- Links a drive wheel's upright fork plate to the slewing ring that steers it.
- Datum: steering axis, at the ring's seat; z up, x toward the fork plate.
- Ring: its outer part bolts on with eight M12 on a 296 mm circle, from 22.5°, and two 10 mm dowels at ±90°. Its inner part, below 254 mm diameter, turns relative to this piece, 7 mm above the seat.
- Fork plate: 40 mm thick, middle at x = 94, top edge at z = −24; M12 threads at y = ±45, ±86 and ±108, dowels at ±65; a notch for the cables at y = 0, 60 mm wide and 50 mm deep.
- Stop pin: 35 mm, upright at x = −68 under an M12 bolt; 15 kN sideways at z = 54.
- Cables climb from the wheel to the axis; a 48 mm plug must pass.
- Wheel load: 19.5 kN upward on the axis; in a skid 8.5 kN upward, with 6.8 kN along x at z = −337. 40 a year.

Ring and fork plate are 24 mm apart, so a 25 mm plate of S355 is faced 0.5 mm on each side. The ring's band, the fork's land and the pockets are milled; plasma cuts the 330 mm disc.

A skid asks most of the fork's joint: 8.5 x 0.094 + 6.8 x 0.313 = 2.9 kNm. Six M12 of class 12.9 at about 70 kN keep it shut up to 6 x 70 x 0.040 / 6 = 2.8 kNm, so a skid can just open it. Their heads sink into 20 mm pockets, 13 mm deep, clear of the ring.

The stop pin's seat is 12 mm deep and spares its bolt the shear; below it, 13 mm of plate holds the bolt's thread. The push also tilts the pin, with 15 x 0.060 = 0.9 kNm about the seat's middle; over half the pin's width that pulls 0.9 / 0.0175 = 51 kN on the bolt, so it too must be of class 12.9, at about 70 kN. A slot of 165 x 60 mm runs from x = −30 to x = 135, so cables go through with their plugs on. The ring's dowels are tight here, the fork's have 0.3 mm of play.

CAD program (FreeCAD, mm):

```python
"""Turntable. z = 0 is the plate's underside before facing, 24.5 mm below the ring's seat; the cheek is the fork plate."""

import math
import FreeCAD as App
import Part
from FreeCAD import Vector

DOWEL_SEAT, DOWEL_HOLE = 9.97, 10.3  # a 10 mm dowel is tight in the first and has play in the second
RING_SEAT_D = 230
FACING = 0.5
TURNTABLE_T, TURNTABLE_D, CABLE_SLOT = 25, 330, (165, 60)  # with the notch in the fork plate's top edge it lets the 48 mm plug through
RING_OUTER_PCD = 296
RING_BOLTS = 8
STOP_PIN_D = 35
STOP_PIN_R = 68
STOP_PIN_SEAT = 12
CHEEK_AT = 77
CHEEK_T = 40
CHEEK_SEAT = 3
CHEEK_MID = CHEEK_AT - CHEEK_SEAT + CHEEK_T / 2
CHEEK_SCREW_YS = (45, 86, 108)
CHEEK_DOWEL_Y = 65
CHEEK_POCKET_D = 20
CHEEK_POCKET = 13
CLEAR = {3: 3.4, 4: 4.5, 5: 5.5, 6: 6.6, 8: 9, 10: 11, 12: 13.5, 16: 17.5}


def polar(r, angle):
    return r * math.cos(math.radians(angle)), r * math.sin(math.radians(angle))


def circle_of(pcd, count, start=0):
    return [polar(pcd / 2, start + 360 * k / count) for k in range(count)]


def holes(shape, d, depth, points):
    """Cuts holes down from the plate's top."""
    return shape.cut([Part.makeCylinder(d / 2, depth, Vector(x, y, TURNTABLE_T - depth)) for x, y in points])


OUTER_BOLTS = circle_of(RING_OUTER_PCD, RING_BOLTS, 22.5)
OUTER_DOWELS = circle_of(RING_OUTER_PCD, 2, 90)
CHEEK_SCREWS, CHEEK_DOWELS = ([(CHEEK_MID, s * y) for s in (-1, 1) for y in ys] for ys in (CHEEK_SCREW_YS, [CHEEK_DOWEL_Y]))
STOP_PIN_HOLE, TURNTABLE_CLAMPS = STOP_PIN_D + 0.1, circle_of(150, 2, 90)
CHEEK_LAND = CHEEK_T + 2


def turntable_plate():
    slot = Part.makeBox(*CABLE_SLOT, TURNTABLE_T, Vector(-30, -CABLE_SLOT[1] / 2, 0))
    slot = slot.makeFillet(15, [e for e in slot.Edges if abs(e.Length - TURNTABLE_T) < 1e-6])
    return Part.makeCylinder(TURNTABLE_D / 2, TURNTABLE_T).cut(slot)


plate = turntable_plate()
plate = holes(plate, CLEAR[12], TURNTABLE_T, OUTER_BOLTS + CHEEK_SCREWS)
plate = holes(plate, CHEEK_POCKET_D, CHEEK_POCKET, CHEEK_SCREWS)
plate = holes(plate, DOWEL_SEAT, TURNTABLE_T, OUTER_DOWELS)
plate = holes(plate, DOWEL_HOLE, TURNTABLE_T, CHEEK_DOWELS)
plate = holes(plate, STOP_PIN_HOLE, STOP_PIN_SEAT, [(-STOP_PIN_R, 0)])
plate = holes(plate, 12, TURNTABLE_T, [(-STOP_PIN_R, 0)])
plate = holes(plate, CLEAR[6], TURNTABLE_T, TURNTABLE_CLAMPS)

ring_seat = Part.makeCylinder(TURNTABLE_D / 2, FACING, Vector(0, 0, TURNTABLE_T - FACING))
ring_seat = ring_seat.cut(Part.makeCylinder(RING_SEAT_D / 2, FACING, Vector(0, 0, TURNTABLE_T - FACING)))
plate = plate.cut(ring_seat)

cheek_land = Part.makeBox(CHEEK_LAND, TURNTABLE_D, FACING, Vector(CHEEK_MID - CHEEK_LAND / 2, -TURNTABLE_D / 2, 0))
plate = plate.cut(cheek_land)

result = plate.removeSplitter()
Part.show(result)
```
